- The back cover of a push cart. One fitter takes it off, alone and without tools, to reach a control box of 475 x 423 x 268 mm.
- It lies on the outer faces of two level rails, each 45 mm high, with a 980 mm opening between them. Posts flush with the rails stand 1060 mm apart.
- From the opening's centre, the rails offer M8 threads at 380 mm to either side and 512.5 mm up and down. They take hand knobs on 16 mm washers.
- Nothing stands in the way behind the cart or above the panel.
- Load: its own weight, and knocks. Indoor workshop.
- 4,000 a year.

One person can't hold a metre-wide sheet and turn knobs at the same time, so the panel has to stand by itself. Its two lower fixing points are slots, 9 mm wide and open at the bottom edge. They drop over the loosened lower knobs, which carry the sheet while the fitter puts in the upper two through round 9 mm holes.

The sheet is 1056 x 1064 mm. That overlaps each rail by 42 mm and stays 2 mm inside the posts' lines at each side. Two finger slots, 110 x 30 mm, lie 250 mm to each side and 300 mm above the centre, so the panel hangs upright from the hands.

In 2 mm 5052 aluminium it weighs about 6 kg, an easy lift. All the outlines are flat cuts, so laser cutting makes them in one go; deburring, rounding and painting follow. The laser leaves sharp edges, and in the finger slots each hand would carry about 3 kg on them. So the slots' edges are rounded to 0.5 mm on both faces, and all other edges are deburred, before the sheet is painted.

CAD program (build123d, mm):

```python
"""Service panel. Its lower slots stand on the loosened knobs"""

from build123d import *

CLEAR = {3: 3.4, 4: 4.5, 5: 5.5, 6: 6.6, 8: 9}
CART, CART_HIGH, PROFILE = 1150, 1400, 45
RAIL = CART - 2 * PROFILE
RAIL_GAP = 20
UNDER_RAILS = 265
TOP_RAIL_Z = CART_HIGH - PROFILE / 2
PANEL_RAIL_Z = TOP_RAIL_Z - PROFILE - RAIL_GAP
LOW_RAIL_Z = UNDER_RAILS + PROFILE / 2
PANEL_THICK = 2
OPENING = PANEL_RAIL_Z - LOW_RAIL_Z - PROFILE
SERVICE_PANEL, KNOB_PITCH, GRIP, GRIP_AT = (RAIL - 4, OPENING + 2 * PROFILE - 6), 760, (110, 30), (250, 300)  # the back panel comes off for the box
KNOB_POINTS = [(a * KNOB_PITCH / 2, b * (OPENING + PROFILE) / 2) for b in (-1, 1) for a in (-1, 1)]
GRIP_POINTS = [(side * GRIP_AT[0], GRIP_AT[1]) for side in (-1, 1)]
GRIP_ROUND = 0.5  # bare fingers carry the sheet here; all other edges are deburred before painting

with BuildPart() as panel:
    with BuildSketch():
        RectangleRounded(*SERVICE_PANEL, 3)
        with Locations([(x, y - PROFILE / 2) for x, y in KNOB_POINTS[:2]]):
            SlotCenterToCenter(PROFILE, CLEAR[8], 90, mode=Mode.SUBTRACT)
        with Locations(KNOB_POINTS[2:]):
            Circle(CLEAR[8] / 2, mode=Mode.SUBTRACT)
        with Locations(GRIP_POINTS):
            SlotOverall(*GRIP, mode=Mode.SUBTRACT)
    extrude(amount=PANEL_THICK)
    fillet([e for e in panel.faces().filter_by(Axis.Z).edges() if abs(e.center().Y - GRIP_AT[1]) < GRIP[1]], GRIP_ROUND)  # finger slots, both faces

result = panel.part
```
